A draw latch is screwed to the outside of a 2 mm aluminium box section on a drone's folding arm, and this part takes its two M3 screws on the inside, where no spanner reaches. The screws are 9 mm apart across the arm and reach 4.5 mm past the wall; the latch pulls along the arm with 300 N, 7 mm outside the wall, under constant vibration. The inside is 31 mm high, motor leads coil past within about 6 mm of the wall, and 6,000 are needed a year.

Two thin-walled threads would strip in the 2 mm wall, so the screws need a thicker piece behind it. One plate for both screws can't turn while they are tightened, which two loose nuts would. Until both screws have caught, nothing else holds it, so it is glued to the wall behind their holes before the arm is joined to the drone. Thread lock keeps the screws from shaking loose.

I laser-cut it from 4 mm 6061, then drill and tap it. Four millimetres give an M3 thread 1.3 diameters of engagement, and the screws come through by half a millimetre. The latch's offset makes 300 N × 7 mm = 2.1 N m, which tries to lift one edge of the latch.

The plate measures 12 × 18 mm. That leaves 4.5 mm from each screw's centre to the nearest end, and it goes easily into a 31 mm opening. Its corners are rounded to 3 mm, so they don't cut the leads that coil past it. It is tumbled for the same reason.

The model, in CadQuery:

```python
"""Nut plate."""

import cadquery as cq

LATCH_SCREW_W, NUT_PLATE_T = 4.5, 4

# inside the box section, behind the latch; z = 0 lies on the wall
plate = (
    cq.Workplane("XY")
    .box(2 * 6, 4 * LATCH_SCREW_W, NUT_PLATE_T, centered=(True, True, False))
    .edges("|Z")
    .fillet(3)
    .faces(">Z")
    .workplane(origin=(0, 0, NUT_PLATE_T))
    .pushPoints([(0, w) for w in (-LATCH_SCREW_W, LATCH_SCREW_W)])
    .hole(3)
)

result = plate
```
